Welders stand close to the front end of a toothed half wheel that tilts a table, and fingers or spatter could get at its first teeth. Cover them.

From the tilt axis: the tooth tips are at a radius of 424 mm and the rim is 40 mm wide. The wheel ends in a flat top face level with the axis. In that face are two M6 threads, 368 and 390 mm forward of the axis and 17 mm from the rim's outer side. An ear rises from the face up to 341 mm forward of the axis.

The cover moves with the wheel. At the end of travel a pinion, 152 mm over its tips and 484 mm from the axis, comes to 30 degrees from the flat face; don't let them meet. Grease, hot spatter and grit land here, and there is no load except a hand or a boot. 120 a year.

A strip that hooks over the wheel's end covers the teeth and needs only the two threads on top. I laser cut it from 3 mm stainless steel 304, because spatter would burn through paint here and let rust start.

The strip is 40 mm wide, like the rim. A flat tab, 77 mm long inside the bend, lies on the top face with two 6.6 mm holes for the screws. It then bends down through 90 degrees and follows the teeth in a rolled curve of 340 mm radius. That is tighter than the tip circle, so the gap closes from 9 mm at the top to 4 mm at the free end, where a finger could otherwise slip in.

The curve spans 26 degrees and ends 21 degrees below the flat face. With the pinion 30 degrees down, that leaves about 10 mm between them.

CAD program (OpenSCAD, mm):

```openscad
// Sector guard.

$fn = 96;
eps = 0.01;

CLEAR_6 = 6.6;
SECTOR_FACE = 40;
SECTOR_WEB = 34;
GUARD_T = 3;
GUARD_X = -433;
GUARD_TAB = 77;
GUARD_BEND = 3;
GUARD_FLAT = 4;
GUARD_R = 340;
GUARD_ARC = 26;
GUARD_SCREWS = [-368, -390];

GUARD_SCREW_Z = SECTOR_WEB / 2;

bend_centre = [GUARD_X + GUARD_BEND, -GUARD_BEND];
roll_centre = [GUARD_X + GUARD_R, -GUARD_BEND - GUARD_FLAT];

function arc(centre, r, from, to, steps = $fn / 2) = [
    for (i = [0:steps])
        let (a = from + (to - from) * i / steps)
        centre + r * [cos(a), sin(a)]
];

module hole(d, z0, z1) {
    translate([0, 0, z0 - eps])
        cylinder(d = d, h = z1 - z0 + 2 * eps);
}

module profile() {
    polygon(concat(
        [[GUARD_X + GUARD_TAB, 0]],
        arc(bend_centre, GUARD_BEND, 90, 180),
        arc(roll_centre, GUARD_R, 180, 180 + GUARD_ARC),
        arc(roll_centre, GUARD_R + GUARD_T, 180 + GUARD_ARC, 180),
        arc(bend_centre, GUARD_BEND + GUARD_T, 180, 90),
        [[GUARD_X + GUARD_TAB, GUARD_T]]
    ));
}

module guard() {
    difference() {
        linear_extrude(height = SECTOR_FACE)
            profile();
        for (x = GUARD_SCREWS)
            translate([x, 0, GUARD_SCREW_Z])
                rotate([-90, 0, 0])
                    hole(CLEAR_6, 0, GUARD_T);
    }
}

guard();
```
